This ring closes the front of a 23 mm air spindle, clamps its front bearings and helps to keep coolant out of them. Take the ring's own front face as datum. The housing's face stands at 2.7 mm, with an M20 x 0.5 thread from there to 8 mm; the bearing's outer ring, 13.3 mm inside and 19 mm outside, presents its face at 9 mm. Through the middle runs a 12.5 mm shaft at 7,200 rpm, carrying a 16 mm disc from 0.2 to 3.2 mm that throws coolant outward. The bearings must stay clamped under 100 N of thrust either way, the whole spindle has to slide through a 23 mm bore, and it may be clamped at any angle. Yearly need: 1,000.

The ring must press on the bearing before it meets the housing, so its 22.6 mm flange ends at 2.4 mm and stands 0.3 mm off. An end 18.8 mm across and 17.2 mm inside bears only on the bearing's outer ring.

Coolant meets three steps. The mouth is 16.4 mm, 0.2 mm clear of the disc. Behind it a 17.2 mm groove catches what the disc throws. Then a 12.7 mm bore leaves 0.1 mm round the shaft, well inside the groove's diameter. Six 1.2 mm drains lead out of the groove, so one is always low. They open behind the flange, out of the direct spray, and empty through the 0.3 mm gap.

It is turned from 42CrMo4 and the drains are drilled. The wall at the thread relief is 1 mm. Two 1.5 mm holes in the face take a pin spanner.

CAD program (FreeCAD, mm):

```python
"""Nose ring."""

import FreeCAD as App
import Part
from FreeCAD import Vector

CAP_D = 22.6
FRONT_X = 2.7
EDGE, FINE_EDGE = 0.2, 0.1
LEAD_IN = 0.4
RELIEF_W = 1.2
BODY_THREAD = 20
TAKE_UP = 0.3  # the ring stands off the housing, so that it clamps the bearings
PAIR_X = 9
ABUT_D = 12.5
CLAMP_D = 18.8
CLAMP_BORE = 17.2
SLINGER_D = 16
RIM_GAP, MAZE_GAP = 0.2, 0.1  # round the slinger and round the shaft
CATCH_D, CATCH_X, CATCH_END_X = 17.2, 2, 4.8
DRAINS, DRAIN_D, DRAIN_X = 6, 1.2, 3.15  # one is low however the body is clamped; they open behind the ring's flange
KEY_HOLE_D, KEY_HOLE_R, KEY_HOLE_L = 1.5, 9.75, 1.5  # for a pin spanner


def steps(*rows, edge=EDGE):
    """A turned contour from rows of (diameter, end), or (diameter, diameter, end) for a cone."""
    ends = [0] + [row[-1] for row in rows]
    return [(row[0] / 2, row[-2] / 2, z0, z1, edge) for row, z0, z1 in zip(rows, ends, ends[1:])]


def root(d):
    """The relief's diameter at a fine thread."""
    return d - 2 * LEAD_IN


NOSE_RING_OUT = steps((CAP_D - 1.2, CAP_D, 0.6), (CAP_D, FRONT_X - TAKE_UP), (root(BODY_THREAD), FRONT_X + RELIEF_W),
                      (BODY_THREAD, PAIR_X - 1.8), (BODY_THREAD, CLAMP_D, PAIR_X - 1.2), (CLAMP_D, PAIR_X))
NOSE_RING_IN = steps((SLINGER_D + 2 * RIM_GAP, CATCH_X), (CATCH_D, CATCH_END_X), (ABUT_D + 2 * MAZE_GAP, PAIR_X - 0.6),
                     (CLAMP_BORE, PAIR_X), edge=FINE_EDGE)


def contour(rows, inside=False):
    """The corners (radius, z) of turned steps, with their free edges broken."""
    way, points = (-1 if inside else 1), []
    for before, step, after in zip([None, *rows], rows, [*rows[1:], None]):
        r0, r1, z0, z1, edge = step
        drops = (way * (r0 - before[1]) if before else 1, way * (r1 - after[0]) if after else 1)
        c0, c1 = (edge if r0 == r1 and drop > edge + 0.15 else 0 for drop in drops)
        points += [(r0 - way * c0, z0), (r0, z0 + c0), (r1, z1 - c1), (r1 - way * c1, z1)]
    return list(dict.fromkeys((round(r, 5), round(z, 5)) for r, z in points))


def half_section(outside, bore):
    """The face that a turned piece is revolved from."""
    corners = contour(outside) + contour(bore, inside=True)[::-1]
    points = [Vector(r, 0, z) for r, z in corners]
    return Part.Face(Part.makePolygon(points + points[:1]))


ring = half_section(NOSE_RING_OUT, NOSE_RING_IN).revolve(Vector(0, 0, 0), Vector(0, 0, 1), 360)

holes = [Part.makeCylinder(KEY_HOLE_D / 2, KEY_HOLE_L, Vector(0, y, 0)) for y in (KEY_HOLE_R, -KEY_HOLE_R)]
for i in range(DRAINS):
    out = App.Rotation(Vector(0, 0, 1), i * 360 / DRAINS).multVec(Vector(1, 0, 0))
    holes.append(Part.makeCylinder(DRAIN_D / 2, CAP_D, out * (SLINGER_D / 2) + Vector(0, 0, DRAIN_X), out))

result = ring.cut(holes)
Part.show(result)
```
